Design the mount that joins a stepper motor to two plastic posts on the side of a paper feeder, so that its pinion meshes with a gear. Seen from behind the motor, positions (x, y) are in mm from its axis.

- Motor: 42.3 mm square, pilot 22 x 2 mm, four M3 holes on a 31 mm square, threaded 4.5 mm deep. M3 x 5 button-head screws are used, with heads 1.65 mm high.
- Post ends lie in one plane at (−29.4, 24.2) and (24.6, −12.8). They are 7.6 mm across and take 2.9 mm tapping screws with 5.5 mm heads.
- The mount lies between the posts and the motor's face.
- The gear's hub, 10 mm in diameter, turns at (−26.6, −4.7) and stands 3.2 mm out past the posts' ends. The gear's teeth end 2.8 mm short of that plane.
- Peak torque is 0.26 N m, with 26 N at the pinion's teeth. The motor weighs 0.22 kg.
- 300 a year, indoors.

Posts and motor face are parallel, so a flat plate joins them and the holes alone set the gears' distance. Laser cutting holds all seven holes in one operation. The plate is 1.5 mm 304 stainless. The M3 x 5 screws then reach 3.5 mm into the motor without touching the bottom of its threads. One of their heads lies under the gear's teeth and clears them by 1.15 mm; a cap head, 3 mm high, would strike them.

The outline follows the motor's square and grows two ears out to the posts. The lower post's screw head clears the motor's side by 0.7 mm. The edge comes no nearer than 5 mm to each post's centre, enough to cover its 7.6 mm end. On the hub's side the plate stops 20 mm from the axis, so the turning hub passes 1.6 mm away. The motor's own side, 21.15 mm from the axis, comes closer: the hub stands 1.7 mm out past the motor's face and clears that side by only 0.4 mm, so this gap is checked when the mesh is set.

The posts are √(54² + 37²) = 65 mm apart, so peak torque puts 0.26 N m/65 mm = 4 N on each screw, and the pinion's 26 N adds about 13 N. The post holes are 3.4 mm, which leaves a little room to set the mesh. A 22.3 mm hole centres the motor's pilot.

The part in build123d (millimetres):

```python
"""Feed motor plate.

The origin lies on the axis of the feeder's pick shaft; the motor's axis is at (48.4, -11.2).
The posts' ends lie at z = 0, the motor's face at z = 1.5.
"""

from build123d import *

SHEET = 1.5
M3_FREE = 3.4
MOTOR_HOLES = 31
MOTOR_PILOT = 22
MODULE = 1
PINION_TEETH = 20
GEAR_TEETH = 34
GEAR_CENTRES = MODULE * (PINION_TEETH + GEAR_TEETH) / 2
LAY_WAY, FEED_MOTOR_WAY = -36, 10  # from shaft to shaft, in degrees
LAY = Vector(GEAR_CENTRES, 0).rotate(Axis.Z, LAY_WAY)
FEED_MOTOR = LAY + Vector(GEAR_CENTRES, 0).rotate(Axis.Z, FEED_MOTOR_WAY)
MOTOR_POSTS = [(19, 13), (73, -24)]


def level(z):
    return Plane.XY.offset(z)


def outline(corners):
    """A face through corners (u, v) or (u, v, radius)."""
    points = [c[:2] for c in corners]
    turning = sum(a[0] * b[1] - a[1] * b[0] for a, b in zip(points, points[1:] + points[:1]))
    with BuildSketch() as shape:
        Polygon(*(points if turning > 0 else points[::-1]), align=None)
        for u, v, radius in (c for c in corners if len(c) == 3):
            fillet(shape.vertices().sort_by_distance((u, v, 0))[0], radius)
    return shape.sketch


def discs(spots, d):
    with BuildSketch() as shape:
        with Locations(*spots):
            Circle(d / 2)
    return shape.sketch


def prism(sketch, plane, start, stop, mode=Mode.ADD):
    """Extrudes a sketch from plane(start) to plane(stop)."""
    way = plane(stop).origin - plane(start).origin
    extrude(plane(start) * sketch, amount=way.length, dir=way.normalized(), mode=mode)


def cut(sketch, plane, start, stop):
    prism(sketch, plane, start, stop, Mode.SUBTRACT)


def four(u, v, pitch_u, pitch_v):
    return [(u + a * pitch_u / 2, v + b * pitch_v / 2) for a in (-1, 1) for b in (-1, 1)]


def motor_holes(u=0, v=0):
    return four(u, v, MOTOR_HOLES, MOTOR_HOLES)


def motor_seat(u, v, plane, start, stop):
    """NEMA 17 face: the pilot and four M3 screws."""
    cut(discs([(u, v)], MOTOR_PILOT + 0.3), plane, start, stop)
    cut(discs(motor_holes(u, v), M3_FREE), plane, start, stop)


(x, y, _), ((ax, ay), (bx, by)) = FEED_MOTOR, MOTOR_POSTS
corners = [(x - 20, y - 21, 3), (bx + 5, y - 21, 3), (bx + 5, by + 4, 2), (x + 21, by + 10), (x + 21, y + 21, 4), (ax + 8, y + 21), (ax + 4, ay + 5, 3), (ax - 5, ay + 5, 3), (ax - 5, ay - 4, 3), (x - 20, y + 8)]
with BuildPart() as plate:
    prism(outline(corners), level, 0, SHEET)
    motor_seat(x, y, level, 0, SHEET)
    cut(discs(MOTOR_POSTS, M3_FREE), level, 0, SHEET)

result = plate.part
```
